We need the upright that holds an instrument's deck above its floor pan, one at the left and one at the right. Measure from the unit's centreline, the pan's underside and the mid-plane between the screw rows.

The deck's underside is 175 mm up. Its M4 screws come from above at 108.5 mm out, 70 mm either side of mid-plane, and no spanner reaches beneath. The pan's edge is 97 mm out. M4 screws rise through base bosses and your part into the pan, 80 mm out and 75 mm either side. On the right only, a 9 mm drain hose passes down at 86 mm out, 61 mm forward.

Above the pan, stay between 95 and 118 mm out; below it, no nearer than 70. Length may reach 100 mm either side. The pair carries 60 N of weight plus a 60 N push. Indoor air, 3,000 a year.

Both screw patterns are symmetrical about the mid-plane, so one part turned half round serves left and right. The hose hole, 12 mm across, then appears on both sides and stays empty on one.

I fold a Z from 1.2 mm galvanised sheet: a foot turned inward under the pan, a wall with its outer face 100 mm out, and a flange turned outward under the deck to 115 mm. It is 176 mm long. Laser cutting and two bends need no dedicated tool, and the zinc is finish enough indoors.

One side carries 60 N. The foot's screws lie 19.4 mm from the wall's middle, so the bend sees 60 x 19.4 = 1,160 N mm, or 28 MPa over the full length.

The flange has 5.4 mm holes for M4 clinch nuts, because nobody can hold a loose nut there. They sit 6.5 mm from the edge; catalogues ask for about 7, so the edge may bulge slightly. The foot has plain 4.8 mm clearance holes.

The part in CadQuery (millimetres):

```python
"""Chassis side, drawn as the right one. The unit's centreline is x = 0, the pan's underside z = 21, the mid-plane between the screw rows y = 120."""

import cadquery as cq

CHASSIS_HALF, CHASSIS_Y, CHASSIS_Z, CHASSIS_T = 100, (32, 208), 21, 1.2
SIDE_FOOT, SIDE_Z = 72, CHASSIS_Z - CHASSIS_T
DECK_HALF = 115
DECK_Z = 196
SIDE_SCREWS = [(80, y) for y in (45, 195)]
DECK_SCREWS = [(108.5, y) for y in (50, 190)]
CLINCH = {3: 4.2, 4: 5.4}  # holes for clinch nuts
BLOCK_Y = 135
DRAIN_AT = (86, BLOCK_Y + 46)
HOSE_HOLE = 12


def pins(places, z, d):
    """Round bosses or holes from z[0] to z[1]."""
    return cq.Workplane("XY", origin=(0, 0, z[0])).pushPoints(places).circle(d / 2).extrude(z[1] - z[0])


x, t = CHASSIS_HALF, CHASSIS_T
wall = (
    cq.Workplane("XZ", origin=(0, CHASSIS_Y[0], 0))
    .moveTo(SIDE_FOOT, SIDE_Z)
    .lineTo(x - 2 * t, SIDE_Z)
    .tangentArcPoint((2 * t, 2 * t))
    .lineTo(x, DECK_Z - 2 * t)
    .tangentArcPoint((t, t))
    .lineTo(DECK_HALF, DECK_Z - t)
    .lineTo(DECK_HALF, DECK_Z)
    .lineTo(x + t, DECK_Z)
    .tangentArcPoint((-2 * t, -2 * t))
    .lineTo(x - t, CHASSIS_Z + t)
    .tangentArcPoint((-t, -t))
    .lineTo(SIDE_FOOT, CHASSIS_Z)
    .close()
    .extrude(CHASSIS_Y[0] - CHASSIS_Y[1])
    .cut(pins(SIDE_SCREWS, (SIDE_Z, CHASSIS_Z), 4.8))
    .cut(pins([DRAIN_AT], (SIDE_Z, CHASSIS_Z), HOSE_HOLE))
    .cut(pins(DECK_SCREWS, (DECK_Z - t, DECK_Z), CLINCH[4]))
)

result = wall
```
